The trunk covers of a humanoid leave a round opening at the neck, and this part fills it. The origin is on the neck's axis at hip height, with y to the back and z up.

- The opening is 112 mm in diameter, centred at y = 5. Continue the covers' curved outer surface, which on the centre line in front passes (y, z) = (-39, 375) and (-21, 384).
- The neck's base turns inside a radius of 32.5 mm. The neck is already in place when this part is fitted, and the head's leads pass behind it.
- A metal deck at z = 322 has M3 threads at (±38, -24). The trunk's side plates stand beside it, from x = ±52 to ±60, with their top edges at z = 364.
- Carry a bar of six microphones, 68 × 8 × 7 mm, centred at y = -38, under a 1 mm gasket whose top is at z = 368. The ports are 12 mm apart, with peg holes of 2.5 mm at x = ±24. Each port needs its own way out.
- It must match the head's metallic grey; 300 a year.

With the neck in place, a closed ring can't go on. The collar is a U, open behind by 67 mm, and slides in from the front. The same gap lets the head's leads through. Its inner edge has a radius of 33.5 mm, 1 mm outside the turning neck, and its outer edge leaves 0.3 mm to the covers.

It joins a doubly curved 2.4 mm skin to 60 mm posts and a thick pad. A mould could draw them all along z, but the posts would need draft and the pad would leave sink marks. Powder-printed PA12 makes the collar as drawn, without a tool or draft, and 300 a year is a modest number for a piece this small. It is painted to match the head.

Under the front, a solid pad comes down to a flat at z = 368. Six 2 mm holes run straight up through it, so each microphone hears through its own short inlet. Two 2 mm pegs place gasket and microphones.

Two 9.6 mm posts stand on the deck. Their M3 heads sit deep inside, reached from above.

Behind these posts the arms of the U stand free for nearly 70 mm. Plain skin is too weak there: a finger that presses with 10 N near an end would sink it by about 10 mm. So each arm has a foot under it, from x = 46 to 54.5 and y = 5 to 15 on the left and mirrored on the right, that ends 0.3 mm above the side plate's top edge. Farther back the arm curves in past the plate, and with the foot alone its end would still sink by about 3 mm. A 2.4 mm rib under the arm, from the post to y = 40 and down to z = 374, brings that to about 1 mm.

The model, in build123d:

```python
"""Collar. The microphones hang under a pad in its front, each sealed to a short inlet of its own."""

import functools
import math
from bisect import bisect
from dataclasses import dataclass, replace
from itertools import accumulate
from build123d import *

NECK_Z = 372
SHOULDER_Y = 5
CLEAR = {2: 2.4, 2.5: 2.9, 3: 3.4, 4: 4.5, 5: 5.5, 6: 6.6}  # ISO 273
SINK = {2: 4.3, 2.5: 5.1, 3: 5.9, 4: 7.4, 5: 9.2, 6: 11}  # counterbores
BOSS_D = 9.6
WALL = 2.4
DRAFT = 0.012
SMALL_PLUG_X = 5.75


def socket_pair(kind, mouth, y):
    return ("J1", kind, mouth, y), ("J2", kind, mouth, -y)


@dataclass(frozen=True)
class Drive:
    """One size of actuator. Its axis is z, its output face z = 0, its sockets face +x."""
    name: str
    d: float  # housing
    race: float  # bore of the crossed roller bearing
    ring_d: float  # bearing ring
    ring_pcd: float
    ring_m: float
    ring_screws: int
    out_pcd: float  # output: six screws, a pilot and a dowel
    out_m: float
    out_screw: float
    grip: float  # of a link under those screws
    pilot: float
    dowel: float
    back_pcd: float  # rear face: four mounting screws, two cap screws and a centre pin
    back_m: float
    pin: float
    gears: float  # length of the gear train
    gear_d: float  # over the gear ring
    teeth_d: float  # its pitch circle
    stages: tuple  # from the output back: ratio, planets, their width and their pins
    bore: float  # of the motor case
    stator_d: float  # the rotor runs round it
    hub_d: float  # of the end shield, inside the stator
    stack: float  # of the stator's iron
    front_bearing: str
    rear_bearing: str
    shank: float  # of the sun gear
    stem: float  # of the output's encoder
    board_d: float
    phase_step: float  # between the stator's pins
    bay: float  # width of the notch for the sockets
    sockets: tuple  # reference, kind, and the place of the mouth on the board
    rated: float
    peak: float
    ears: bool = False  # held by a flange round its waist
    boss: float = 0  # on the cap, round the centre pin

    ratio = property(lambda a: round(math.prod(stage[0] for stage in a.stages)))
    mouth = property(lambda a: min(x for _, _, x, _ in a.sockets))
    floor = property(lambda a: GEAR_TOP - a.gears)  # of the gear case
    motor_top = property(lambda a: a.floor - GEAR_WALL)
    web_top = property(lambda a: a.motor_top - SPIN_GAP)  # of the rotor shaft
    hub_top = property(lambda a: a.web_top - WEB_T - 0.6)
    iron_top = property(lambda a: a.web_top - WEB_T - SPIN_GAP - END_TURN)
    shield_top = property(lambda a: a.iron_top - a.stack - END_TURN - 0.2)
    shield_back = property(lambda a: a.shield_top - SHIELD_T)
    shaft_end = property(lambda a: a.shield_back - SPIN_GAP - CODE_T)
    board_z = property(lambda a: a.shaft_end - SENSOR_H - SENSOR_GAP)
    rim = property(lambda a: round(a.board_z + CAP_PILOT, 1))  # where end shield and cap meet
    tail = property(lambda a: a.rim + SHIELD_T)  # where housing and end shield meet
    length = property(lambda a: CAP_DEPTH - a.rim)
    plate_d = property(lambda a: a.d + 0.8)  # of a link's round plate behind it
    output_bearing = property(lambda a: (a.race, a.race + RACE_SECTION, RACE_W))


RACE_W = 8
RACE_SECTION = 16
GEAR_TOP = -14
CAP_DEPTH = 9.5
CAP_PILOT = 1.2
GEAR_WALL = 2
SPIN_GAP = 0.4
WEB_T = 1.4
END_TURN = 1.5
SHIELD_T = 2
CODE_T = 1.5
SENSOR_H = 0.9
SENSOR_GAP = 0.5
SMALL = Drive("Small", d=55, race=30, ring_d=55, ring_pcd=50.6, ring_m=2, ring_screws=12, out_pcd=22, out_m=3, out_screw=14, grip=2, pilot=10, dowel=2,
              back_pcd=49, back_m=3, pin=8, gears=11, gear_d=42, teeth_d=38.4, stages=((4, 4, 5.5, 5), (9, 3, 3.9, 3)),  # module 0.4: 96 teeth, suns of 32 and 12
              bore=43, stator_d=37, hub_d=20, stack=10, front_bearing="6700", rear_bearing="MR128", shank=6, stem=1.5,
              board_d=42, phase_step=8, bay=25, sockets=socket_pair("Nano-Fit", 19.5, SMALL_PLUG_X), rated=12, peak=36)
NECK = replace(SMALL, name="Neck", gears=5, teeth_d=37.8, stages=((10, 3, 4.5, 4),), rated=3, peak=7)  # module 0.35: 108 teeth, a sun of 12
DECK_Z = NECK_Z - NECK.length - 8
PLATE_T = 8
MICROPHONE = (68, 8, 7)
MICROPHONE_Y = -38
MICROPHONE_Z = 368
MICROPHONE_PORTS = [(x, MICROPHONE_Y) for x in range(-30, 31, 12)]
MICROPHONE_PEGS = [(x, MICROPHONE_Y) for x in (-24, 24)]
CHEST_SPLIT = SHOULDER_Y
COLLAR_D = 112
BELLY = [(84, 76, -56, 70, 3.4, 4, 0), (88, 84, -64, 78, 3.4, 4, 0), (100, 90, -70, 83, 3.4, 4, 0), (160, 98, -77, 87, 3.3, 4, 0.04),
         (232, 108, -83, 89, 3, 4, 0.16), (283, 113, -86, 89, 2.8, 4, 0.26), (300, 115, -94, 89, 2.6, 4, 0.28)]
BREAST = [BELLY[-1], (324, 116, -87, 87, 2.8, 4, 0.18), (347, 116, -72, 83, 2.9, 4, 0.08), (364, 113, -56, 76, 2.9, 3.8, 0),
          (375, 105, -39, 64, 2.8, 3.4, 0), (384, 84, -21, 48, 2.6, 3, 0), (390, 48, -4, 22, 2.4, 2.4, 0)]
X, Y, Z = Vector(1, 0, 0), Vector(0, 1, 0), Vector(0, 0, 1)
ACROSS = {"x": (Plane.YZ, X), "y": (Plane.XZ, Y), "z": (Plane.XY, Z)}
CUT, KEEP, FAR = Mode.SUBTRACT, Mode.INTERSECT, 500


def polar(r, angle, centre=(0, 0)):
    return centre[0] + r * math.cos(math.radians(angle)), centre[1] + r * math.sin(math.radians(angle))


def disc(d, at=(0, 0)):
    return Pos(*at) * Face(Wire.make_circle(d / 2))


def closed(arcs):
    """A face from arcs (start, middle, end) and corners (one point), joined by lines."""
    edges = []
    for this, following in zip(arcs, arcs[1:] + arcs[:1]):
        if len(this) == 3:
            edges.append(Edge.make_three_point_arc(*this))
        if (this[-1] - following[0]).length > 1e-6:
            edges.append(Edge.make_line(this[-1], following[0]))
    return Face(Wire(edges))


def outline(corners):
    """A polygon of (u, v) or (u, v, corner radius)."""
    points, arcs = [Vector(*c[:2]) for c in corners], []
    for k, corner in enumerate(corners):
        p, r = points[k], corner[2] if len(corner) > 2 else 0
        a, b = (points[k - 1] - p).normalized(), (points[(k + 1) % len(points)] - p).normalized()
        half = math.acos(max(-1, min(1, a.dot(b)))) / 2
        arcs.append([p + a * (r / math.tan(half)), p + (a + b).normalized() * (r / math.sin(half) - r), p + b * (r / math.tan(half))] if r else [p])
    return closed(arcs)


def belt(circles):
    """The outline that runs anticlockwise round circles (u, v, r); it passes a negative radius on the inside."""
    normals, arcs = [], []
    for a, b in zip(circles, circles[1:] + circles[:1]):
        normals.append(math.atan2(b[1] - a[1], b[0] - a[0]) - math.acos((a[2] - b[2]) / math.dist(a[:2], b[:2])))
    for k, (u, v, r) in enumerate(circles):
        sweep = (normals[k] - normals[k - 1]) % math.tau - (math.tau if r < 0 else 0)
        arcs.append([Vector(*polar(r, math.degrees(normals[k - 1] + sweep * t), (u, v))) for t in ((0, 0.5, 1) if r else (0,))])
    return closed(arcs)


def slab(u0, u1, v0, v1, r=0):
    return outline([(u0, v0, r), (u1, v0, r), (u1, v1, r), (u0, v1, r)])


def pad(w, h, r=0, at=(0, 0)):
    return slab(at[0] - w / 2, at[0] + w / 2, at[1] - h / 2, at[1] + h / 2, r)


def prism(sketch, axis, a, b, mode=Mode.ADD):
    """Extrudes faces along an axis from a to b; they are drawn on the two other axes, in their order."""
    plane, way = ACROSS[axis]
    faces = sketch if isinstance(sketch, list) else [sketch]
    return extrude([Pos(way * min(a, b)) * (plane * f) for f in faces], amount=abs(b - a), dir=way, mode=mode)


def turned(profile, axis="z", places=((0, 0),), mode=Mode.ADD):
    """Revolves (radius, height[, corner radius]) about an axis through each of the places."""
    plane, way = ACROSS[axis]
    section = Plane((0, 0, 0), x_dir=plane.x_dir, z_dir=plane.x_dir.cross(way)) * (profile if isinstance(profile, Face) else outline(profile))
    solid = revolve(section, Axis((0, 0, 0), way), mode=Mode.PRIVATE).solid()
    solids = [Pos(plane.from_local_coords(p)) * solid for p in places]
    add(solids, mode=mode)
    return solids


def holes(axis, places, d, a, b):
    prism([disc(d, p) for p in places], axis, a, b, CUT)


def bosses(axis, places, d, a, b, mode=Mode.ADD):
    return prism([disc(d, p) for p in places], axis, a, b, mode)


def sunk(axis, places, m, under, head, top):
    """Clearance holes from the face that is clamped to the screw's head, and counterbores on to the top."""
    turned([(0, under), (CLEAR[m] / 2, under), (CLEAR[m] / 2, head), (SINK[m] / 2, head), (SINK[m] / 2, top), (0, top)], axis, places, CUT)


def eased(rows, count):
    """Rows at even steps, on curves that pass through the given ones and never overshoot them."""
    steps = [math.hypot(b[0] - a[0], max(abs(v - u) for u, v in zip(a[1:4], b[1:4]))) for a, b in zip(rows, rows[1:])]
    rates = [[(v - u) / h for u, v in zip(a, b)] for a, b, h in zip(rows, rows[1:], steps)]
    slopes = [rates[0], *([2 * p * q / (p + q) if p * q > 0 else 0 for p, q in zip(a, b)] for a, b in zip(rates, rates[1:])), rates[-1]]
    run, out = [0, *accumulate(steps)], []
    for s in (i * run[-1] / count for i in range(count)):
        k = bisect(run, s) - 1
        t, h = (s - run[k]) / steps[k], steps[k]
        out.append([(1 + 2 * t) * (1 - t) ** 2 * a + t * (1 - t) ** 2 * h * p + t * t * (3 - 2 * t) * b + t * t * (t - 1) * h * q
                    for a, b, p, q in zip(rows[k], rows[k + 1], slopes[k], slopes[k + 1])])
    return [*out, rows[-1]]


def section(mid, z, half, front, back, full_front, full_back, tilt):
    """Two half superellipses that meet at y = mid, on a plane that rises toward the back by tilt."""
    edges, count = [], 14
    for deep, power in ((front - mid, full_front), (back - mid, full_back)):
        fine = []
        for k in range(401):
            c, rise = math.cos(k * math.pi / 400), math.sin(k * math.pi / 400) ** (2 / power) if 0 < k < 400 else 0
            fine.append(Vector((half - 2 * DRAFT * abs(deep) * rise) * math.copysign(abs(c) ** (2 / power), c), mid + deep * rise, z + tilt * deep * rise))
        run = [0, *accumulate((b - a).length for a, b in zip(fine, fine[1:]))]
        spots = [(bisect(run, run[-1] * k / count) - 1, run[-1] * k / count) for k in range(1, count)]
        points = [fine[0], *(fine[i] + (fine[i + 1] - fine[i]) * ((s - run[i]) / (run[i + 1] - run[i])) for i, s in spots), fine[-1]]
        ways = [Vector(-2 * DRAFT * abs(deep), way * deep, way * deep * tilt).normalized() * (run[-1] / count) for way in (1, -1)]
        edges.append(Edge.make_spline(points, ways, parameters=list(range(count + 1)), scale=False))
    return Wire(edges)


def skin(bands, mid, inset, count):
    """A solid lofted through bands of rows, with a crease where two bands meet; inset gives the room inside it."""
    low, high = bands[0][0][0], bands[-1][-1][0]
    solids = []
    for rows in bands:
        rows = [(z + inset * (low + high - 2 * z) / (high - low), w - inset, f + inset, b - inset, *rest) for z, w, f, b, *rest in rows]
        solids.append(Solid.make_loft([section(mid, *row) for row in eased(rows, count)]))
    return solids[0].fuse(*solids[1:]).solid() if solids[1:] else solids[0]


@functools.cache
def chest_body(inset=0):
    low = BELLY[0][0] + inset + 0.1
    with BuildPart() as part:
        add(skin([BELLY, BREAST], CHEST_SPLIT, inset, 20))
        prism(outline([(CHEST_SPLIT, low), (FAR, low + DRAFT * FAR), (0, 0), (-FAR, low + DRAFT * FAR)]), "x", -FAR, FAR, CUT)
    return part.part


COLLAR_SCREWS = [(s * 38, -24) for s in (1, -1)]


@functools.cache
def chest_wall():
    return chest_body().cut(chest_body(WALL))


def microphone_outline():
    return pad(*MICROPHONE[:2], 2, (0, MICROPHONE_Y))


wall, clip, deck = chest_wall(), chest_body(1), DECK_Z + PLATE_T
with BuildPart() as part:
    add(wall)
    add(prism(microphone_outline(), "z", MICROPHONE_Z, FAR, Mode.PRIVATE) & clip)
    bosses("z", [(0, CHEST_SPLIT)], COLLAR_D - 0.6, 340, FAR, KEEP)
    bosses("z", MICROPHONE_PEGS, 2, MICROPHONE_Z, MICROPHONE_Z - 3)
    add([post & clip for post in bosses("z", COLLAR_SCREWS, BOSS_D, deck, FAR, Mode.PRIVATE).solids()])
    ribs = prism([pad(WALL, 64, at=(s * 41.2, 8)) for s in (1, -1)], "z", 374, FAR, Mode.PRIVATE)  # from each post back under its arm
    feet = prism([pad(8.5, 10, at=(s * 50.25, 10)) for s in (1, -1)], "z", 364.3, FAR, Mode.PRIVATE)  # 0.3 above the side plates
    add([stay & clip for stay in [*ribs.solids(), *feet.solids()]])
    prism(belt([(0, 0, 33.5), (0, 70, 33.5)]), "z", deck, FAR, CUT)  # open behind for the head's leads
    holes("z", MICROPHONE_PORTS, 2, deck, FAR)
    sunk("z", COLLAR_SCREWS, 3, deck, deck + 4, FAR)

result = part.part
```
